A drone's battery plugs in from above through the cover of the power electronics. Please design that cover.

Datum: middle of the frame's rear face, at the beams' top. "Ahead" is toward the nose.
- Connector: its body's top is at 20 up and carries a 3 mm foam gasket. Four AWG4 leads leave its back, 8 ahead and 10 up. A 66 x 18 mm insert rises to 27, between 29 and 47 ahead.
- The battery's plug housing is 80 mm wide, comes straight down over the insert, and reaches back to 24 ahead. The battery itself stands from 56 ahead.
- Lower shell: 2 mm wall with a 2.5 mm lip on its inner half, edge at -10. Its corners are ±100 across, 114 behind; ±160, 78; ±207, 24; ±207, 13.5; ±195, 1.5, where it ends at the frame. Screw bosses: ±192, 12; ±95, 103; ±118, 26.
- M3 pillars: ±100 across, 24 ahead, tops at 20.
- 8 mm foam lies on the frame's top, 6 mm wide: from 50 to 56 ahead, and back along both sides between 189 and 195 across.

Packs are changed many times a day, often with wet gloves. Build rate: 1,000 a year.

The battery's plug decides the shape. A recess 84 mm wide, open toward the battery, runs back to 22 mm ahead of the frame's face, so the plug has 2 mm on each side and behind it. Its floor is 24 mm up, and a 68 x 20 mm window lets the insert through with 1 mm all round.

Under the floor, 2 mm remain for the 3 mm gasket. It is squeezed by a third and seals the window against water that collects in the recess.

The rest is a 2 mm PC-ABS shell, injection moulded, with 1.5° of draft on its outer walls. A hump gives the battery leads room behind the connector. Over the frame the edge stops at 6 mm and closes on the 8 mm foam; along the seam a rebate takes the lower shell's lip.

Eight screws go in from above, in 6.4 mm wells. Two of them reach the pillars beside the recess, where the plug pushes.

The model, in build123d:

```python
"""Tail cover. The brief's datum lies at (0, 326, 598); x points left, y aft and z up."""

import math
from functools import cache
from build123d import *

CAST_DRAFT = 1.5
SIDES = (1, -1)  # left, right
FRAME_Z = 568
BEAM_H = 60
BEAM_END = 326
BEAM_TOP = FRAME_Z + BEAM_H / 2
COVER_WALL, SEAM_Z, COVER_X = 2, 588, 207
COVER_BACK, COVER_SILL = BEAM_END + 1.5, 604
NOSE_RIM = [(90, -467), (160, -429), (178, -371), (COVER_X, -347)]
NOSE_PLAN = [*NOSE_RIM, (COVER_X, -231), (163, -220), (134, -235), (112, -273)]
TAIL_RIM = [(100, 440), (160, 404), (COVER_X, 350)]
TAIL_PLAN = [*TAIL_RIM, (COVER_X, 339.5), (193, 325.5), (193, 270.5), (111, 270.5), (109, 273), (105, 273), (103, 270.5), (87, 270.5), (84, 273)]
TAIL_DECK = [(215, 612), (125, 621)]
HUMP_PLAN = [(104, 452), (140, 292), (131, 240)]
HUMP = [(455, 620), (360, 652), (250, 654)]
TAIL_SCREWS = [(192, 338), (-192, 338), (95, 429), (-95, 429), (118, 352), (-118, 352)]
TAIL_STAYS = [(s * 100, 302, BEAM_TOP) for s in SIDES]
DOCK_W, DOCK_END, DOCK_Z = 84, 304, 622  # recess for the battery's plug
WELL_D, WELL_FLOOR, STAY_H = 6.4, 2, 20
LIP_H = 2.5
BULKHEAD = [(110, -273.6), (192.6, -273.6), (192.6, -329), (206, -329), (206, -330.2), (191.4, -330.2), (191.4, -274.8), (110, -274.8)]  # a rib for a nose cover; the tail cover has none


def slope(degrees):
    return math.tan(math.radians(degrees))


def outline(points, plane=Plane.XY, inset=0):
    """A polygon as a sketch; a third number at a corner is its radius."""
    flat = [p[:2] for p in points]
    if sum(a[0] * b[1] - a[1] * b[0] for a, b in zip(flat, flat[1:] + flat[:1])) < 0:
        flat.reverse()
    with BuildSketch(plane) as shape:
        Polygon(*flat, align=None)
        for x, y, r in (p for p in points if len(p) == 3):
            fillet(shape.vertices().sort_by_distance((x, y, 0))[0], r)
        if inset:
            offset(amount=-inset, kind=Kind.INTERSECTION)
    return shape.sketch


def both(half):
    """A symmetric outline from its half."""
    return [*half, *((-p[0], *p[1:]) for p in reversed(half))]


def span(x0, x1, y0, y1, r=0):
    return [(x, y, r) if r else (x, y) for x, y in ((x0, y0), (x1, y0), (x1, y1), (x0, y1))]


def rod(a, b, d, draft=0):
    """A round from a to b, d across at a; it narrows by the draft."""
    way = Vector(b) - Vector(a)
    plane = Plane(Vector(a), z_dir=way)
    if draft:
        return Solid.make_cone(d / 2, d / 2 - way.length * math.tan(math.radians(draft)), way.length, plane)
    return Solid.make_cylinder(d / 2, way.length, plane)


def prism(sketch, amount, draft=0, both_ways=False):
    with BuildPart() as block:
        extrude(sketch, amount, taper=draft, both=both_ways)
    return block.part


def across(points, plane=Plane.YZ, inset=0):
    """A side or front outline drawn right through the product."""
    return prism(outline(points, plane.offset(-600), inset), 1200)


def arched(points, inset=0):
    """All that lies under an arc of the side view."""
    a, b, c = ((y, z - inset) for y, z in points)
    with BuildPart() as block:
        with BuildSketch(Plane.YZ.offset(-300)):
            with BuildLine():
                ThreePointArc(a, b, c)
                Polyline(c, (c[0], 560), (a[0], 560), a)
            make_face()
        extrude(amount=600, dir=(1, 0, 0))
    return block.part


def common(first, *others, cuts=()):
    with BuildPart() as block:
        add(first)
        for other in others:
            add(other, mode=Mode.INTERSECT)
        for plane in cuts:
            split(bisect_by=plane, keep=Keep.BOTTOM)
    return block.part


def turned(profile):
    """A round piece about Z from its half section (r, z)."""
    with BuildPart() as part:
        revolve(outline(profile, Plane.XZ), Axis.Z)
    return part.part


def skirt(plan, wall, up):
    """The drafted wall of a cover, from the seam up or down; the room in it reaches past the seam."""
    points = both(plan) if up > 0 else [(x, -y) for x, y in both(plan)]
    plane = Plane((0, 0, SEAM_Z - up * bool(wall)), x_dir=(1, 0, 0), z_dir=(0, 0, up))
    top = outline(points, plane, wall).face().outer_wire()
    with BuildPart() as block:
        extrude(Face(top), 90, dir=(0, 0, up))
        draft(block.faces().filter_by(Axis.Z, reverse=True), plane, CAST_DRAFT)
    return block.part


def leaning(plan, wall, lean):
    plane = Plane.XY.offset(COVER_SILL - 8)
    with BuildPart() as block:
        extrude(outline(both(plan), plane, wall / math.cos(math.radians(lean))), 80)
        draft(block.faces().filter_by(Axis.Z, reverse=True), plane.offset(14), lean)
    return block.part


@cache
def tail_body(wall=0):
    with BuildPart() as tail:
        add(across(both([(215, 560), *TAIL_DECK]), Plane.XZ, wall))
        add(common(arched(HUMP, wall), leaning(HUMP_PLAN, wall, 26)))
        add(skirt(TAIL_PLAN, wall, 1), mode=Mode.INTERSECT)
        extrude(outline(span(-DOCK_W / 2, DOCK_W / 2, 240, DOCK_END, 4), Plane.XY.offset(DOCK_Z - wall), -wall), 50, taper=-3, mode=Mode.SUBTRACT)
    return tail.part


def frame_notch(end):
    """What the beams and the cross member take from an upper cover."""
    return across([(end * (COVER_BACK + 0.8), SEAM_Z - 14), (end * (COVER_BACK - 0.8), COVER_SILL), (end * 150, COVER_SILL), (end * 150, SEAM_Z - 14)])


def wells(screws, stays):
    """Place and height of the face under each screw well of an upper cover."""
    return [(x, y, SEAM_Z) for x, y in screws] + [(x, y, z + STAY_H) for x, y, z in stays]


def seam_lip(end, play=0):
    """The inner half of a shell's wall stands up in a rebate of its cover."""
    plan, seam = both(NOSE_PLAN if end < 0 else TAIL_PLAN), Plane.XY.offset(SEAM_Z)
    with BuildPart() as lip:
        extrude(outline(plan, seam, COVER_WALL / 2 - play), LIP_H + 2 * play)
        extrude(outline(plan, seam, COVER_WALL + 5 * play), 2 * LIP_H, mode=Mode.SUBTRACT)
        split(bisect_by=Plane((0, end * (COVER_BACK + 4 - play), 0), z_dir=(0, end, 0)))
    return lip.part


def cover_room(body, end, seats):
    with BuildPart() as room:
        add(body(COVER_WALL))
        add([rod((x, y, z), (x, y, 680), WELL_D + 2.8, -0.6) for x, y, z in seats], mode=Mode.SUBTRACT)
        if end < 0:
            rib = prism(outline(BULKHEAD, Plane.XY.offset(SEAM_Z)), 90, -0.5)
            add([rib, rib.mirror(Plane.YZ)], mode=Mode.SUBTRACT)
        add(seam_lip(end, 0.1))
    return room.part


def well_bores(seats):
    r, high = WELL_D / 2, 100
    return [Pos(seat) * turned([(0, 0), (1.7, 0), (1.7, WELL_FLOOR), (r, WELL_FLOOR), (r + high * slope(0.6), high), (0, high)]) for seat in seats]


def upper_cover(body, end, seats):
    with BuildPart() as cover:
        add(body())
        add(cover_room(body, end, seats), mode=Mode.SUBTRACT)
        add(frame_notch(end), mode=Mode.SUBTRACT)
        add(well_bores(seats), mode=Mode.SUBTRACT)
    return cover.part


def dock_window():
    return prism(outline(span(-34, 34, 278, 298, 2), Plane.XY.offset(DOCK_Z - COVER_WALL)), COVER_WALL)


with BuildPart() as cover:
    add(upper_cover(tail_body, 1, wells(TAIL_SCREWS, TAIL_STAYS)))
    add(dock_window(), mode=Mode.SUBTRACT)

result = cover.part
```
